6,000 a year, two per robot: the gear that takes a servo motor's torque into a cycloidal reducer.

Measure from the motor's mounting face along its shaft. The shaft is ⌀19, ends at 32 mm, and has a 6 mm key standing 2.4 mm proud and an M5 thread in its end. The motor's nose ends at 5 mm. Motor and gear go in together through a ⌀38 hole, and the gear's front end then enters a ⌀27 hole in the reducer.

There it drives three gears of 30 teeth, module 1.5, profile shift −0.3, whose centres lie 31.5 mm from the axis. Their faces run from 50 to 58 mm. The ratio is 30:12.

Peak torque is 19 N m, both ways, at up to 4,333 rpm, in reducer grease.

Twelve teeth of module 1.5 would be undercut, so they get a shift of +0.3, which also matches the wheels' −0.3 at 31.5 mm centres. The tip is ⌀21.9 and passes the ⌀27 hole. The teeth run from 49 to 59 mm, 1 mm past the wheels at each end.

The shaft is nearly as thick as the gear, so the bore cannot run under the teeth. A ⌀35 hub takes the shaft, and a neck of ⌀14.75 leads on to the teeth. The neck lies just below the tooth roots, so a shaper cutter runs out freely. A hob would cut into the hub: one of ⌀50 needs 20 mm between teeth and hub, and the neck is 13.5 mm long. With the 5.5 mm screw hole through it, 19 N m gives about 31 MPa.

The bore is blind, so the keyway is milled from the open end. An M5 screw through the gear pulls it onto the shaft.

Three meshes on every turn call for hard flanks and a tough core: 16MnCr5, with shaped teeth, case-hardened at the teeth, then ground in the bore.

CAD program (CadQuery, mm):

```python
"""Input gear."""

import math
import cadquery as cq

SHAFT_D, SHAFT_L = 19, 32  # diameter, length
MODULE = 1.5
INPUT_TEETH = 12
SHIFT = 0.3
THINNING = 0.1  # off each tooth of the gears that run ahead of a reducer
MOTOR_WALL = 48
KEY = 6
EDGE = 0.3
START = 8


def polar(r, angle):
    return r * math.cos(math.radians(angle)), r * math.sin(math.radians(angle))


def flank(module, teeth, shift, thinning):
    """Root radius, and points (radius, half the tooth's angle) up an involute flank of 20 degrees."""
    pitch, press = module * teeth / 2, math.radians(20)
    base, root, tip = pitch * math.cos(press), pitch + module * (shift - 1.25), pitch + module * (shift + 1.1)
    involute = lambda a: math.tan(a) - a
    half = (module * (math.pi / 2 + 2 * shift * math.tan(press)) - thinning) / (2 * pitch) + involute(press)
    low = max(base, root)
    return root, [(r, math.degrees(half - involute(math.acos(base / r)))) for r in (low, 0.6 * low + 0.4 * tip, tip)]


def tip_d(module, teeth, shift=0.0):
    return module * (teeth + 2 + 2 * shift)


def tooth_gap(module, teeth, span, shift, thinning):
    """The first gap of a spur gear that has a tooth on +x."""
    root, side = flank(module, teeth, shift, thinning)
    step = 360 / teeth
    near = [polar(r, a) for r, a in side]
    far = [polar(r, step - a) for r, a in side]
    return (
        cq.Workplane("XY", origin=(0, 0, span[0]))
        .moveTo(*near[0])
        .threePointArc(near[1], near[2])
        .threePointArc(polar(side[-1][0], step / 2), far[2])
        .threePointArc(far[1], far[0])
        .lineTo(*polar(root, step - side[0][1]))
        .lineTo(*polar(root, side[0][1]))
        .close()
        .extrude(span[1] - span[0])
    )


# Blank of the input gear, measured from the motor's face; its teeth begin at reach.
reach = MOTOR_WALL + 1
end = reach + 10
shoulder = SHAFT_L + 3.5
hub = 35 / 2
tip = tip_d(MODULE, INPUT_TEETH, SHIFT) / 2
neck = tip - (4.5 * MODULE + 0.4) / 2
bore = (SHAFT_D + 0.02) / 2
drilled = 5.5 / 2

result = (
    cq.Workplane("XZ")
    .polyline([
        (hub - EDGE, START),
        (hub, START + EDGE),
        (hub, shoulder - EDGE),
        (hub - EDGE, shoulder),
        (neck, shoulder),
        (neck, reach),
        (tip - EDGE, reach),
        (tip, reach + EDGE),
        (tip, end - EDGE),
        (tip - EDGE, end),
        (drilled, end),
        (drilled, SHAFT_L),
        (bore, SHAFT_L),
        (bore, START + EDGE),
        (bore + EDGE, START),
    ])
    .close()
    .revolve(360, (0, 0), (0, 1))
)

# Keyway
keyway = (
    cq.Workplane("XY", origin=(0, 0, START))
    .center((4 + 15) / 2, 0)
    .slot2D(15 - 4, KEY)
    .extrude(SHAFT_L - 1 - START)
)
result = result.cut(keyway)

# Teeth
gap = tooth_gap(MODULE, INPUT_TEETH, (reach, end), SHIFT, THINNING)
for k in range(INPUT_TEETH):
    result = result.cut(gap.rotate((0, 0, 0), (0, 0, 1), 360 * k / INPUT_TEETH))
```
